- Tread under the front of a walking robot's foot, for smooth indoor floors.
- It is bonded to a 1 mm steel plate, 95 mm long and 69 wide, with 34 mm radii at the two front corners and 2 mm at the rear ones.
- Datum: the middle of the plate's rear edge.
- Eight M3 button screws clamp the plate to the foot after bonding: at 20 forward and 0, ±26 across; 64 and 0, ±24; 84 and ±11. Their heads are 5.7 mm wide and 1.65 high, and must never touch the floor.
- Load: 343 N, the whole robot, with grip in every direction as it pushes off.
- At most 5 mm thick, with the plate.
- 8,000 a year; it wears and will be replaced.

Grip and wear decide this part, so it is natural rubber, compression-moulded to the plate's outline. At 4 mm it leaves the screw heads 2.35 mm under the tread, which is also the wear it can give before steel touches the floor. The pits are gone sooner, at 1.5 mm: the pad must be replaced then, with 0.85 mm still left over the heads.

Each screw has a well, 6.6 mm wide at the plate and slightly narrower at the tread. The head passes through and clamps steel, not rubber, so the screws stay tight.

The tread is a field of triangular pits, 1.5 mm deep, pointing forward and back in turn, so there are edges across several directions. Their centres keep more than 8 mm from the screws' centres and 6 mm from the rim. The pressure is about 0.08 MPa with the whole weight on one pad that lies flat. The tread's outer edge is bevelled by 1 mm.

CAD program (build123d, mm):

```python
"""Toe pad. X runs forward from under the ankle, so the middle of the plate's rear edge is at x = 46; the bonded face is at z = 0."""

import math
from dataclasses import dataclass, field
from functools import partial
from build123d import *
from build123d.topology import SkipClean

Z = Vector(0, 0, 1)


def spot(at, z=Z, x=None):
    """A place with its Z along z."""
    return Plane(at, x_dir=x, z_dir=z).location


PITCH = {2: 0.4, 2.5: 0.45, 3: 0.5, 4: 0.7, 5: 0.8, 6: 1}
POINT = 0.18  # a 140 degree drill's point, in diameters


def core_size(d):
    return round(d - PITCH[d], 2)


def spun(profile, place=Location()):
    """The solid of a profile (r, z) about the Z of a place."""
    outline = Wire.make_polygon([(r, 0, z) for r, z in profile])
    return Solid.revolve(Face(outline), 360, Axis.Z).moved(place)


def tool_shape(c):
    """What a machined feature takes away."""
    r, deep = c.d / 2, c.depth
    if c.kind == "sink":
        profile = [(0, -1.5), (r + 1.5, -1.5), (0, r)]
    elif c.kind == "tap":
        core, end = core_size(c.d) / 2, deep + 2.5 * PITCH[c.d]
        profile = [(0, 0), (r, 0), (r, deep), (core, deep), (core, end), (0, end + 2 * core * POINT)]
    else:
        profile = [(0, 0), (r, 0), (r, deep), (0, deep + (c.d * POINT if c.kind in ("drill", "ream") else 0))]
    return spun(profile, spot(c.at, c.along))


def machine(cuts):
    """Takes machined features out of the part being built."""
    if cuts:
        add([tool_shape(c) for c in cuts], mode=Mode.SUBTRACT, clean=False)


def circle_of(count, diameter, start=0):
    return [Vector(diameter / 2, 0, 0).rotate(Axis.Z, start + 360 * k / count) for k in range(count)]


DRAFT = math.tan(math.radians(1.6))  # upright walls lean by it


def feature(build):
    """A body that is named by its sizes now and built when its piece is made."""
    return lambda *sizes, **more: partial(build, *sizes, **more)


@feature
def post(x, y, r, low, high, edge=0, grows=False, draft=DRAFT):
    """An upright cone of radius r at low that narrows by the draft (or grows), with a round edge at its top."""
    top = r + (high - low) * draft * (1 if grows else -1)
    cone = spun([(0, low), (r, low), (top, high), (0, high)], Pos(x, y))
    return cone.fillet(edge, cone.edges().group_by(Axis.Z)[-1]) if edge else cone


def outline_edges(corners, z, inset=0):
    """The arcs and lines of a closed outline through corners (x, y, radius), anticlockwise, moved inward by inset."""
    points, edges = [Vector(c[0], c[1], z) for c in corners], []
    for before, here, after, c in zip(points[-1:] + points[:-1], points, points[1:] + points[:1], corners):
        a, b = (before - here).normalized(), (after - here).normalized()
        half, convex = math.radians(a.get_angle(b)) / 2, math.copysign(1, b.cross(a).Z)
        middle, r = (a + b).normalized(), max(c[2] - convex * inset, 0.3)
        here += middle * (convex * inset / math.sin(half))
        edges.append((here + a * (r / math.tan(half)), here + middle * (r / math.sin(half) - r), here + b * (r / math.tan(half))))
    return [e for one, other in zip(edges, edges[1:] + edges[:1]) for e in (Edge.make_three_point_arc(*one), Edge.make_line(one[2], other[0]))]


def rounded_outline(corners, z, inset=0):
    return Wire(outline_edges(corners, z, inset))


@feature
def stack(*layers, smooth=False):
    """A loft through outlines, each (corners, height, inset)."""
    return Solid.make_loft([rounded_outline(*layer) for layer in layers], ruled=not smooth)


def block(corners, low, high, grows=False):
    """An outline raised from low to high, narrowing by the draft (or growing)."""
    return stack((corners, low, 0), (corners, high, (high - low) * DRAFT * (-1 if grows else 1)))


def both_sides(half):
    """An outline that is symmetric about X, from its corners at negative y, in rising x."""
    return half + [(x, -y, r) for x, y, r in half[::-1] if y]


@dataclass
class Shell:
    """A die casting or moulding, by the bodies that form it, and what is machined afterwards."""
    outer: list = field(default_factory=list)  # stands on the parting
    room: list = field(default_factory=list)  # the hollow that the core forms
    lugs: list = field(default_factory=list)  # bosses and ribs that stand in the hollow
    ways: list = field(default_factory=list)  # openings and rough seats that the core forms
    dents: list = field(default_factory=list)  # recesses that the cavity forms
    cuts: list = field(default_factory=list)


def built(features):
    return [f() for f in features]


def room_of(shell):
    """The hollow, with the bosses and ribs left standing in it."""
    rooms = built(shell.room)
    with SkipClean():
        room = rooms[0].fuse(*rooms[1:]) if rooms[1:] else rooms[0]
        return list((room.cut(*built(shell.lugs)) if shell.lugs else room).solids())


MADE_SHELLS = {}
PAD_THICK = 4
HEEL = -66
TOE = 142
PADS = {"heel": both_sides([(HEEL + 1, -30, 29), (-18, -32, 2)]), "toe": both_sides([(46, -34.5, 2), (TOE - 1, -34.5, 34)])}
PAD_SCREWS = {"heel": ((-56, 0), (-40, 19), (-40, -19)), "toe": ((66, 26), (66, 0), (66, -26), (110, 24), (110, 0), (110, -24), (130, 11), (130, -11))}
TREAD = 11  # pitch of the pits that point the same way


def pad(name):
    """A sole pad with a tread of triangular pits and a well for each screw, whose head lies 2.35 under the tread; it is drawn with its tread up."""
    corners = PADS[name]
    room = Face(rounded_outline(corners, 0, 6))
    shell = Shell([stack((corners, 0, 0), (corners, PAD_THICK - 1, 0.1), (corners, PAD_THICK, 1))])
    shell.ways += [post(x, y, 3.3, -0.3, PAD_THICK + 0.3) for x, y in PAD_SCREWS[name]]
    for i in range(12):
        for j in range(-6, 7):
            way = 1 if (i + j) % 2 else -1
            x, y = corners[0][0] + 8 + i * TREAD * 0.87 - way * 1.3, j * TREAD / 2
            if room.is_inside((x, y, 0)) and all(math.dist((x, y), p) > 8 for p in PAD_SCREWS[name]):
                shell.dents.append(block([(x + p.X, y + p.Y, 0.6) for p in circle_of(3, 8, 90 - 90 * way)], PAD_THICK - 1.5, PAD_THICK + 1, grows=True))
    return shell


TOE_PAD = pad("toe")
shell = TOE_PAD
mirrored = False

if id(shell) not in MADE_SHELLS:
    outer, room, ways, dents = built(shell.outer), shell.room and room_of(shell), built(shell.ways), built(shell.dents)
    with BuildPart() as piece, SkipClean():
        add(outer, clean=False)
        for hollows in filter(None, (room, ways, dents)):
            add(hollows, mode=Mode.SUBTRACT, clean=False)
        machine(shell.cuts)
    MADE_SHELLS[id(shell)] = piece.part

result = MADE_SHELLS[id(shell)].mirror(Plane.XZ) if mirrored else MADE_SHELLS[id(shell)]
```
